Design the lower half of the side brush's gearbox. Datum: the brush's axis, (x, y) from it, z above the floor.

- Chassis: seats at z 21.2 round the axis and at two 2.9 mm screws, (19, −1) and (8, 30). A 13.4 mm hole on the axis narrows to 13.2 at z 10. Ribs of the chassis under the gears reach z 20.2.
- Output gear: tip radius 10.4, underside z 23.5, hub down to 23.1. Its 5.9 mm spindle runs in a bought bush, 6 x 9 x 12.
- Brush: its hub's top is at z 9.4, with a 1 mm felt washer on it.
- Gears at (−3.89, 17.26) and (6.5, 11.26): tip radius 9.4, undersides z 27.0 and 23.5, on 2 mm pins from z 21.15.
- Motor shaft at (−10.78, 27.09), from above, ending at z 30.3.
- Upper half: closes at z 34.

Stalled torque is 0.18 N m. Hair, grit and water come from below. 1,000,000 a year.

The greased gears must stay apart from the dirt under the robot, so the case is a tub whose inside opens downward only through a neck in the chassis. I mould it in acetal, parted on its rim, with 1.6 mm side walls and a 1.8 mm floor.

The neck is 13 mm across and ends at z 10.1. That leaves 0.7 mm for the 1 mm felt, which seals on the brush's hub. In use the output gear sinks 0.1 mm until its hub lies on the bush, the brush sinks with it, and the gap grows to 0.8 mm, so the felt stays squeezed by 0.2 mm. With a neck 0.2 mm shorter the gap would grow to 1.0 mm, and the felt would be loose. The bush rests on a lip at the neck's end. Only its lower 7 mm are pressed, in a straight bore of 8.96 mm; above that the bore is relieved and drafted.

The gear pins press into 1.96 mm blind holes. As they reach right through the floor, small pads below shut the holes. Thrust bosses leave 0.2 mm of play under the gears, and a stub 0.4 mm under the motor's shaft keeps the pinion on it. Two columns let the long screws clamp both halves to the chassis.

The part in build123d (millimetres):

```python
"""Brush case. The brush's axis stands at (-104, -114); z is the height above the floor."""

import math
from build123d import *

def polar(radius, angle, centre=(0, 0)):
    return centre[0] + radius * math.cos(math.radians(angle)), centre[1] + radius * math.sin(math.radians(angle))


def heading(a, b):
    return math.degrees(math.atan2(b[1] - a[1], b[0] - a[0]))


THIN = 1.8
DRAFT = 1
LEAST_DRAFT = 0.6
SEAT = 21.2
CLEAR = 3.2
BOSS = 6.2
PINION = (0.5, 12, 0.3, 3.4)
FIRST_GEAR = (0.5, 36, -0.3, 3), (0.5, 12, 0.3, 3.6)
BRUSH_GEAR = (0.5, 40, -0.3, 3)
GEAR_PIN = 2
END_PLAY = 0.2
PRESS = 0.04
SHAFT_END = 5.5
PIN_FLOOR = 0.6  # shuts each gear pin's hole


def centres(a, b):
    return a[0] * (a[1] + b[1]) / 2


BRUSH = (-104, -114)
BRUSH_Z = (4, 9.4)
BRUSH_STAGES = [(PINION, FIRST_GEAR[0]), (FIRST_GEAR[1], FIRST_GEAR[0]), (FIRST_GEAR[1], BRUSH_GEAR)]
BRUSH_SHAFTS = [BRUSH]
for stage, way in zip(reversed(BRUSH_STAGES), (60, 150, 125)):
    BRUSH_SHAFTS = [polar(centres(*stage), way, BRUSH_SHAFTS[0]), *BRUSH_SHAFTS]
BRUSH_GEAR_Z, BRUSH_CASE_RIM, BRUSH_PIN = (33.8, 33.6, 30.1, 23.5), 34, (21.15, 14)
BRUSH_SCREWS = [(-85, -115), (-96, -84)]
BRUSH_BUSH = (6, 9, 12)
BRUSH_ROOM = [(*p, r) for p, r in zip([*BRUSH_SHAFTS, *BRUSH_SCREWS], (11, 10.2, 10.2, 11, 1.9, 1.9))]


def discs(points, d):
    with BuildSketch() as sketch:
        with Locations(*points):
            Circle(d / 2)
    return sketch.sketch


def disc(d, at=(0, 0)):
    return discs([at], d)


def hull(circles, grow=0):
    """The outline of a belt laid round circles (x, y, radius)."""
    circles, chain = [(x, y, r + grow) for x, y, r in circles], []
    for step in range(360):
        u, v = polar(1, step + 0.5)
        far = max(circles, key=lambda c: c[0] * u + c[1] * v + c[2])
        if far not in chain[-1:]:
            chain.append(far)
    chain = chain[:-1] if chain[0] == chain[-1] else chain
    runs = list(zip(chain, chain[1:] + chain[:1]))
    normals = [heading(a, b) - math.degrees(math.acos((a[2] - b[2]) / math.dist(a[:2], b[:2]))) for a, b in runs]
    with BuildSketch() as sketch:
        with BuildLine():
            for k, (a, b) in enumerate(runs):
                CenterArc(a[:2], a[2], normals[k - 1], (normals[k] - normals[k - 1]) % 360)
                Line(polar(a[2], normals[k], a), polar(b[2], normals[k], b))
        make_face()
    return sketch.sketch


def prism(sketch, start, end, draft=0, on=Plane.XY):
    """The sketch drawn from start to end along the plane's normal, narrowing by draft as it goes."""
    with BuildPart() as solid:
        extrude(sketch, abs(end - start), taper=draft)
    part = solid.part if solid.part.center().Z * (end - start) > 0 else solid.part.mirror(Plane.XY)
    return on.offset(start).location * part


def pad(*args, **words):
    add(prism(*args, **words))


def pocket(*args, **words):
    add(prism(*args, **words), mode=Mode.SUBTRACT)


def gear_pins(points, spans, wall, outside, end, bore, on):
    """In a case or its cover: a thrust boss up to each gear's face, and a blind hole for the pin, which ends at end."""
    way = math.copysign(1, outside - wall)
    for point, face in zip(points, spans):
        if abs(face - wall) > 0.05:
            pad(disc(3.9, point), wall, face, DRAFT, on)
        if way * (outside - end) < PIN_FLOOR:
            pad(disc(4.4, point), outside, end + way * (PIN_FLOOR + 0.05), DRAFT, on)
        pocket(disc(bore, point), end + way * 0.05, face, on=on)


BRUSH_GEAR_SPANS = [(z - FIRST_GEAR[0][3] - FIRST_GEAR[1][3], z) for z in BRUSH_GEAR_Z[1:3]]

floor, foot = SEAT + THIN, BRUSH_Z[1] + 0.7  # foot squeezes the 1 mm felt, even when the brush has sunk by 0.1
with BuildPart() as case:
    pad(hull(BRUSH_ROOM, 1.6), BRUSH_CASE_RIM, SEAT, LEAST_DRAFT)
    pocket(hull(BRUSH_ROOM), BRUSH_CASE_RIM, floor, LEAST_DRAFT)
    pad(discs(BRUSH_SCREWS, BOSS + 0.3), floor, BRUSH_CASE_RIM, LEAST_DRAFT)
    pocket(discs(BRUSH_SCREWS, CLEAR + 0.3), BRUSH_CASE_RIM, SEAT, LEAST_DRAFT)
    pad(disc(13, BRUSH), SEAT, foot, DRAFT)
    pocket(disc(BRUSH_BUSH[1] - PRESS, BRUSH), floor, floor - BRUSH_BUSH[2])
    pocket(disc(BRUSH_BUSH[1] + 0.3, BRUSH), floor, floor - BRUSH_BUSH[2] + 7, DRAFT)
    pocket(disc(BRUSH_BUSH[0] + 1, BRUSH), floor, foot)
    gear_pins(BRUSH_SHAFTS[1:3], [a - END_PLAY for a, _ in BRUSH_GEAR_SPANS], floor, SEAT, BRUSH_PIN[0], GEAR_PIN - PRESS, Plane.XY)
    pad(disc(3, BRUSH_SHAFTS[0]), floor, BRUSH_CASE_RIM + THIN - SHAFT_END - 0.4, DRAFT)  # keeps the pinion on its shaft

result = case.part
```
